A fan head tilts between the legs of a yoke, and the yoke swivels on a stud above it.

Datum: the tilt axis, with the stud's axis crossing it at right angles at the head's middle.
- The head's friction washers have their outer faces 147 mm apart. An M5 bolt clamps each leg.
- Housing and wiring lid sweep a radius of 82 mm about the tilt axis and must pass under the yoke.
- The M8 stud comes from above. Under the yoke it has a washer and lock nut, together 10.8 mm high and up to 16 mm across. The stud's end stands 14.4 mm below the yoke's underside.

Loads: with the head on its side, its weight of 9 N and a 25 N push act along the tilt axis.

Visible, indoors. 20,000 a year.

I bend the yoke from one strip of DC01 steel, 22 x 2.5 mm, in a progressive die, and powder coat it. Its legs are 147 mm apart inside, to meet the washers.

The middle is raised by 14 mm over a width of 42, which makes a pocket for washer, nut and stud end. The shoulders' undersides can then sit 97.5 mm above the tilt axis, 15 mm clear of the sweeping housing. With a straight top at shoulder height, the stud would reach down to 83 mm and almost touch the lid.

With the head on its side, 34 N is shared by the two halves of the strap, whose top lies about 113 mm from the tilt axis. Beside the stud's washer each half bends with 34 x 113 / 2 = 1,920 Nmm on a section of 22.9 mm³, or 84 MPa, which soft steel carries.

All bends have an inside radius of 2.5 mm, one thickness. The holes are 8.4 mm for the stud and 5.5 for the bolts, and the legs' ends are rounded.

CAD program (FreeCAD, mm):

```python
"""Yoke. The tilt axis is y, the stud stands on z."""

import FreeCAD as App
import Part
from FreeCAD import Vector

BOSS_X = 72
RUBBER_T = 1.5
STRAP_W, STRAP_T, STRAP_R, YOKE_H, HAT_W, HAT_H, LEG_END = 22, 2.5, 2.5, 114, 42, 14, 11
STUD_HOLE, TILT_HOLE = 8.4, 5.5
YOKE_W = 2 * (BOSS_X + RUBBER_T + STRAP_T)

leg, hat, top = (YOKE_W - STRAP_T) / 2, HAT_W / 2, YOKE_H - STRAP_T / 2
shoulder, t = top - HAT_H, STRAP_T / 2

# Corners on the outside and on the inside of the bends, as (y, z) of one half
wide = [(hat + t, top + t), (hat - t, shoulder - t), (leg + t, shoulder + t)]
tight = [(hat - t, top - t), (hat + t, shoulder + t), (leg - t, shoulder - t)]

outer = [wide[0], tight[1], wide[2], (leg + t, -LEG_END)]
inner = [tight[0], wide[1], tight[2], (leg - t, -LEG_END)]
outline = [(-y, z) for y, z in outer[::-1]] + outer + inner[::-1] + [(-y, z) for y, z in inner]

points = [Vector(-STRAP_W / 2, y, z) for y, z in outline]
yoke = Part.Face(Part.makePolygon(points + points[:1])).extrude(Vector(STRAP_W, 0, 0))
for corners, radius in ((wide, STRAP_R + STRAP_T), (tight, STRAP_R)):
    middles = [Vector(0, side * y, z) for y, z in corners for side in (-1, 1)]
    bends = [
        edge
        for edge in yoke.Edges
        if any(edge.CenterOfMass.distanceToPoint(middle) < 0.01 for middle in middles)
    ]
    yoke = yoke.makeFillet(radius, bends)

# Round leg ends
leg_corners = [
    edge
    for edge in yoke.Edges
    if edge.CenterOfMass.z < -LEG_END + 0.01 and abs(edge.CenterOfMass.x) > STRAP_W / 2 - 0.01
]
yoke = yoke.makeFillet(STRAP_W / 2 - 1, leg_corners)

stud_hole = Part.makeCylinder(STUD_HOLE / 2, STRAP_T, Vector(0, 0, YOKE_H), Vector(0, 0, -1))
tilt_holes = Part.makeCylinder(TILT_HOLE / 2, YOKE_W, Vector(0, -YOKE_W / 2, 0), Vector(0, 1, 0))

result = yoke.cut(stud_hole).cut(tilt_holes)
Part.show(result)
```
